- Function: the scale for 0 to 200 g, in steps of 10 g, on a balance with arms of 101 mm.
- A 101 g sliding weight wraps the bar and hangs on its top edge on two runners, each 4.5 mm long. A sprung 90 degree nose has to draw it into place at every step; 0.1 mm out of place is 0.1 g.
- The slider is read through a window 10 mm wide and 8.4 mm high at the bar's mid-height.
- Mounting: two M3 screws, 127.5 mm either side of the middle, into flat posts 7 mm wide.
- The slider stands 7 mm above the bar's top edge, and rides up by as much as 0.5 mm between steps. Another slider passes 15.75 mm above the screw line.
- Pushing it from step to step takes up to 7 N along the bar.
- Indoors, handled daily, read at arm's length.
- Needed: 10,000 a year.

With 101 g on a 101 mm arm, 10 g is 10 mm of travel, so the bar has 21 notches at a 10 mm pitch. Their places are the accuracy of the scale. A laser therefore engraves the marks and cuts the notches, holes and outline from one zero.

The notches have 90 degree flanks to suit the nose, 2.8 mm wide and 1.4 mm deep. That is narrower than the 4.5 mm runners, which bridge them, so only the nose drops in.

The bar is 5052 aluminium, 264 x 14 x 2.5 mm. At 14 mm high, the slider's top reaches at most 14.5 mm above the screw line and clears the other one by 1.25 mm.

Marks are 0.3 mm wide and deep, and 3.5 mm long. The bar is anodised black and the marks and figures are filled white, for contrast. Holes of 3.4 mm take the screws.

Marks alone cannot be read without counting: even with a longer one at every 50 g, the window shows the same bare mark at 16 of the 21 steps. So every step has its figure, from 0 at the left to 200, 3 mm high, with the mark 0.5 mm above it. Together they are 7 mm high and at most 6 mm wide, which fits the window. The figures are made of straight strokes as wide and deep as the marks, and the laser engraves them in the same run.

CAD program (CadQuery, mm):

```python
"""Coarse bar."""

import cadquery as cq

M3_CLEAR = 3.4
UPRIGHT_X = 127.5
BAR_T, BAR_L, TICK_W, TICK_DEPTH = 2.5, 264, 0.3, 0.3
COARSE_H = 14
NOTCHES = 21
NOTCH_PITCH = 10
NOTCH_DEPTH = 1.4
COARSE_TRAVEL = (NOTCHES - 1) * NOTCH_PITCH
NOTCH_GRAMS = 10
MARK_H, FIGURE_H, FIGURE_GAP = 3.5, 3, 0.5  # each mark stands above its figure
DIGIT_W, DIGIT_PITCH = 1.6, 2.2
# The strokes of 0 to 9, as paths over the keys of a number pad with 7 8 9 at the top
DIGITS = ["17931", "782 13", "796413", "7931 46", "746 93", "974631", "971364", "793", "17931 46", "647931"]
COARSE_MARKS = [(k * NOTCH_PITCH - COARSE_TRAVEL / 2, (FIGURE_H + FIGURE_GAP) / 2, (TICK_W, MARK_H)) for k in range(NOTCHES)]


def bar(height, ticks):
    """A graduated bar, its face up; ticks are (x, y of the middle, (width, height))."""
    blank = (
        cq.Workplane("XY")
        .rect(BAR_L, height)
        .extrude(BAR_T)
        .edges("|Z")
        .fillet(1)
        .faces(">Z")
        .workplane(origin=(0, 0, BAR_T))
        .rarray(2 * UPRIGHT_X, 1, 2, 1)
        .hole(M3_CLEAR)
    )
    for size in sorted({s for _, _, s in ticks}):
        marks = (
            cq.Workplane("XY", origin=(0, 0, BAR_T))
            .pushPoints([(x, y) for x, y, s in ticks if s == size])
            .rect(*size)
            .extrude(-TICK_DEPTH)
        )
        blank = blank.cut(marks)
    return blank


def figure(number, x, y):
    """The strokes of a number with its middle at x, y, as ticks for a bar."""
    across, up = (DIGIT_W - TICK_W) / 2, (FIGURE_H - TICK_W) / 2  # from key to key
    digits, strokes = str(number), []
    for place, digit in enumerate(digits):
        middle = x + (place - (len(digits) - 1) / 2) * DIGIT_PITCH
        for path in DIGITS[int(digit)].split():
            keys = [((int(key) - 1) % 3 - 1, (int(key) - 1) // 3 - 1) for key in path]
            for (x1, y1), (x2, y2) in zip(keys, keys[1:]):
                size = (abs(x2 - x1) * across + TICK_W, abs(y2 - y1) * up + TICK_W)
                strokes.append((middle + (x1 + x2) * across / 2, y + (y1 + y2) * up / 2, size))
    return strokes


notches = (
    cq.Workplane("XY", origin=(0, COARSE_H / 2, 0))
    .rarray(NOTCH_PITCH, 1, NOTCHES, 1)
    .polygon(4, 2 * NOTCH_DEPTH)
    .extrude(BAR_T)
)
figures = [
    stroke
    for k, (x, _, _) in enumerate(COARSE_MARKS)
    for stroke in figure(k * NOTCH_GRAMS, x, -(MARK_H + FIGURE_GAP) / 2)
]
coarse = bar(COARSE_H, COARSE_MARKS + figures).cut(notches)

result = coarse
```
